The rear half of a tilting camera housing in a quadcopter's nose. It holds the servo that tilts the housing from level to 90° down.

Origin on the tilt axis; x aft, y right, z up (mm).

- Front half: joint at x -3.5, 28.5 wide, z -10.4 to 10.5, corners of 3.0 radius. Two 1.4 screws from behind at y ±10.3, z -6.5.
- Trunnions on the axis: 5.4 diameter, entering each side from y ±14.45 inward to ±12.5.
- Servo: x -3.1 to 10.3, y -2.5 to 11.5, z -3.1 to 3.1, output toward +y; 10 mN m at stall. Any looseness shakes the picture.
- Leads leave at the back; the servo's plug, 5.0 x 2.8, must pass.
- Room while tilting: side walls at y ±15.5, ceiling at z 13.5, rear wall at x 18.
- 60,000 a year, assembled by hand.

Servo and trunnions go in from the open front, so the inner features draw that way: an ABS moulding with its core on the joint side.

The servo's grip decides the picture's steadiness. Three ribs hold its case on two parallel faces 6.16 apart, 0.04 tight on 6.2, behind a lead-in. A fourth rib backs its end, and glue fixes it.

The trunnions lie in notches open toward the joint, 0.1 clear on the radius, so they are laid in and the front half shuts them. Screw heads sink in from behind and seat 3 mm from the joint.

The back slopes in to z -4.6 and 5.4 at x 11.8. Its upper corner then swings at no more than √(11.8² + 5.4²) = 13.0, under the ceiling at 13.5. The leads' window is 11.4 x 3.4, large enough for the plug.

The part in build123d (millimetres):

```python
"""Camera back."""

import math
from build123d import *

WALL = 1.2
DRAFT = 0.7
PUSH_FIT = 0.04
CAMERA_SEAM = -3.5
CAMERA_FRONT = [(-15.6, 13.3, -7.6, 7.6, 4.2), (-14.6, 13.9, -8.3, 8.3, 4.0), (-11.6, 14.1, -10.2, 10.3, 3.0), (CAMERA_SEAM, 14.25, -10.4, 10.5, 3.0)]
CAMERA_BACK = [CAMERA_FRONT[-1], (7.2, 14.05, -10.2, 10.3, 3.0), (11.8, 12.8, -4.6, 5.4, 3.0)]
CAMERA_SCREW = (10.3, -6.5)
SERVO = (13.4, 6.2)
SERVO_Y = (-2.5, 11.5)
LEAD_WINDOW = (-7.0, 4.4, -5.6, -2.2)  # y and z of the leads' way out of the housing; it passes the servo's plug, 5.0 x 2.8
TRUNNION = 5.4
S14 = dict(d=1.4, pilot=1.1, clear=1.6, head=2.9, boss=3.1)


def tan(degrees):
    return math.tan(math.radians(degrees))


def outline(corners, inset=0.0):
    """A closed outline through corners (u, v) or (u, v, radius), moved in by inset."""
    points = [Vector(c[0], c[1]) for c in corners]
    turn = math.copysign(1, sum(a.cross(b).Z for a, b in zip(points, points[1:] + points[:1])))
    ends = []
    for k, corner in enumerate(corners):
        a, b = (points[k] - points[k - 1]).normalized(), (points[(k + 1) % len(points)] - points[k]).normalized()
        tip = points[k] + Vector(-a.Y - b.Y, a.X + b.X) * (turn * inset / (1 + a.dot(b)))
        if len(corner) < 3:
            ends.append((tip, None, tip))
            continue
        bend = math.atan2(a.cross(b).Z, a.dot(b))
        r = max(corner[2] - inset * turn * math.copysign(1, bend), 0.25)
        reach = r * math.tan(abs(bend) / 2)
        ends.append((tip - a * reach, tip + (b - a).normalized() * (math.hypot(r, reach) - r), tip + b * reach))
    edges = []
    for (start, middle, end), following in zip(ends, ends[1:] + ends[:1]):
        edges += [Edge.make_three_point_arc(start, middle, end)] if middle is not None else []
        edges.append(Edge.make_line(end, following[0]))
    return Face(Wire(edges))


def rect(u0, u1, v0, v1, r=None):
    return [(u, v, r) if r else (u, v) for u, v in ((u0, v0), (u1, v0), (u1, v1), (u0, v1))]


def lofted(sketches, ruled=True):
    with BuildPart() as form:
        loft(list(sketches), ruled=ruled)
    return form.part


def drafted(corners, start, end, inset=0.0, draft=DRAFT, plane=Plane.XY):
    """A prism along the plane's normal that has its outline at start and narrows toward end."""
    return lofted([plane.offset(start) * outline(corners, inset), plane.offset(end) * outline(corners, inset + abs(end - start) * tan(draft))])


def prism(corners, start, end, inset=0.0, plane=Plane.XY):
    with BuildPart() as form:
        extrude(plane.offset(start) * outline(corners, inset), end - start, dir=plane.z_dir)
    return form.part


def profile(corners, y0=-80.0, y1=80.0, inset=0.0):
    """A side view (x, z), drawn out from y0 to y1."""
    return prism(corners, -y1, -y0, inset, Plane.XZ)


def pin(u, v, start, end, d, draft=DRAFT, plane=Plane.XY):
    """A boss or core pin that is d across at its tip, which is end, and grows toward start."""
    way = Plane(plane.from_local_coords((u, v, start)), z_dir=plane.z_dir * math.copysign(1, end - start))
    high = abs(end - start)
    return Solid.make_cone(d / 2 + high * tan(draft), d / 2, high, way) if draft else Solid.make_cylinder(d / 2, high, way)


def pair(*shapes):
    """Each shape of the right side, and its twin on the left."""
    return [twin for shape in shapes for twin in (shape, shape.mirror(Plane.XZ))]


def camera_skin(rows, wall=0.0):
    return lofted(Plane.YZ.offset(x) * outline(rect(-half, half, low, top, r), wall) for x, half, low, top, r in rows)


def camera_room(rows, wall=WALL):
    """The hollow of one half, running on past the seam."""
    if rows is CAMERA_FRONT:
        inner = [(rows[0][0] + wall + 0.75, 13.7, -7.9, 7.9, 4.0), (rows[2][0] + 0.3, *rows[2][1:]), rows[3], (CAMERA_SEAM + 1, *rows[3][1:])]
    else:
        inner = [(CAMERA_SEAM - 1, *rows[0][1:]), rows[0], (rows[1][0] - 0.6, *rows[1][1:]), (rows[2][0] - wall, 13.1, -5.3, 6.1, 3.0)]
    return camera_skin(inner, wall)


def trunnion_notch():
    r = TRUNNION / 2 + 0.1
    return profile([(CAMERA_SEAM - 1, -r - 0.05), (r, -r, r - 0.05), (r, r, r - 0.05), (CAMERA_SEAM - 1, r + 0.05)], 12, 16)


def corner_boss(rows, r):
    """A screw boss that fills a lower corner of one half."""
    (y, z), far = CAMERA_SCREW, rows[0][0] + 1.2 if rows is CAMERA_FRONT else rows[-1][0]
    return drafted([(y - r, z + r, r), (y - r, -13), (17, -13), (17, z + r)], CAMERA_SEAM, far, draft=-0.55, plane=Plane.YZ) & camera_skin(rows, 0.4)


def camera_recess(grow=0.0):
    return pin(*CAMERA_SCREW, 13, CAMERA_SEAM + 3 - grow, S14["head"] + 2 * grow, 0.55, Plane.YZ)


back, grip = CAMERA_BACK[-1][0], (SERVO[1] - PUSH_FIT) / 2
with BuildPart() as housing:
    add(camera_skin(CAMERA_BACK))
    add(camera_room(CAMERA_BACK), mode=Mode.SUBTRACT)
    add(pair(corner_boss(CAMERA_BACK, S14["head"] / 2 + 0.95)))
    # The servo's cradle: three ribs grip its case on parallel edges behind a lead-in, and a fourth takes its end
    jaw = lambda s: profile([(1.5, s * (grip + 0.6)), (2.7, s * grip), (back, s * grip), (back, s * 10.5), (1.5, s * 10.5)])
    ribs = [drafted(rect(y, y + 1.3, -11, 11), back, 1.5, draft=0.55, plane=Plane.YZ) & jaw(s) for y, s in ((0.5, 1), (8.5, 1), (5.6, -1))]
    ribs.append(drafted(rect(SERVO_Y[0] - 1.35, SERVO_Y[0] - 0.05, LEAD_WINDOW[3] + 0.3, 2.6), back, 1.5, draft=0.55, plane=Plane.YZ))
    add([rib & camera_skin(CAMERA_BACK, 0.4) for rib in ribs])
    add(pair(trunnion_notch(), camera_recess(), pin(*CAMERA_SCREW, -5, 5, S14["clear"], 0, Plane.YZ)), mode=Mode.SUBTRACT)
    add(prism(rect(*LEAD_WINDOW, 0.6), back - 3.2, back + 1, plane=Plane.YZ), mode=Mode.SUBTRACT)

result = housing.part
```
